We need the piece that closes the right side, seen from the front, and the adjoining half of the back of an upright oil mist collector, 1,194 mm high, 483 wide and 457 deep outside. At the front it also gives the door's seal a flat seat, up to the edge of a central opening 432 mm wide. Heights count from the cabinet's foot: the top cap's underside is at 1,192.8 mm, and its skirt laps over side and front but closes the back flush from 1,172 mm up. A hanging bracket takes two M10 bolts at 1,144 mm, 381 mm apart about the middle of the depth, backed inside by 3 mm plates; it carries 500 N. A stand's M6 screws sit at 11 mm, 38 and 114 mm from each corner, on side and back. Inner decks and the other half must close oil-tight against it under 1,800 Pa of suction. We make 300 a year.

The piece is mostly large flat wall that must weld tight, so I take 1.2 mm galvanised DX51D, laser cut and bent, then welded into the cabinet and powder coated. At 300 a year no press tool is worth having.

Two long bends do everything. The front leg is 25.5 mm, (483 − 432) / 2, and is the seal's seat. The back leg is 241.5 mm and ends at the cabinet's middle, where it meets the other half. With only half the back attached, the section stays open enough to bend freely. The inside radius is 1.2 mm, one thickness.

The wall stops at 1,191.6 mm, just under the cap, while the back leg stops at 1,172 mm to leave room for the cap's flush skirt. Bolt holes are 11 mm for M10 and stand holes 7 mm for M6. The nearest stand hole is 38 mm from a corner, well clear of the bend.

The model, in build123d:

```python
"""Near shell: the right side, seen from the front.

It lies on its outer face: x runs up from the cabinet's foot, y from the middle of the depth toward the back, z into the cabinet.
"""

from build123d import *

T = 1.2
NEAR, FAR = SIDES = (-1, 1)
HEIGHT, WIDTH, DEPTH = 1194, 483, 457
SHELL_H = HEIGHT - 2 * T
OPENING_W = 432
STAND_HOLE, STAND_Z, STAND_INSETS = 7, 11, (38, 114)
CAP_SKIRT = 22
HANGER_Z = 1144
HANGER_BOLTS = 381
HANGER_HOLE = 11
FROM_X = (Align.MIN, Align.CENTER)
CUT = Mode.SUBTRACT


def flange(edge, toward, length, height, t, angle=90, leg=None):
    """A flange that starts at the middle of a sheet's edge; a negative angle folds it down."""
    axis = Axis((0, 0, 2 * t), (0, -1, 0)) if angle > 0 else Axis((0, 0, -t), (0, 1, 0))
    with BuildPart() as p:
        with BuildSketch(Plane.YZ):
            Rectangle(length, t, align=(Align.CENTER, Align.MIN))
        revolve(axis=axis, revolution_arc=abs(angle))
        add(Box(height - 2 * t, leg or length, t, align=(*FROM_X, Align.MIN), mode=Mode.PRIVATE).rotate(axis, abs(angle)))
    return Pos(*edge) * Rot(Z=toward) * p.part


def stand_holes(span):
    return [s * (span / 2 - inset) for s in SIDES for inset in STAND_INSETS]


side = NEAR

edge, back = DEPTH / 2 - 2 * T, HEIGHT - CAP_SKIRT
with BuildPart() as p:
    with BuildSketch():
        Rectangle(SHELL_H, 2 * edge, align=FROM_X)
        with Locations([(STAND_Z, y) for y in stand_holes(DEPTH)]):
            Circle(STAND_HOLE / 2, mode=CUT)
        with Locations((HANGER_Z, 0)), GridLocations(0, HANGER_BOLTS, 1, 2):
            Circle(HANGER_HOLE / 2, mode=CUT)
    extrude(amount=T)
    add(flange((SHELL_H / 2, side * edge), 90 * side, SHELL_H, (WIDTH - OPENING_W) / 2, T))
    add(flange((back / 2, -side * edge), -90 * side, back, WIDTH / 2, T))
    with BuildSketch(Plane.XZ), Locations([(STAND_Z, inset) for inset in STAND_INSETS]):
        Circle(STAND_HOLE / 2)
    extrude(amount=side * DEPTH, mode=CUT)

result = p.part
```
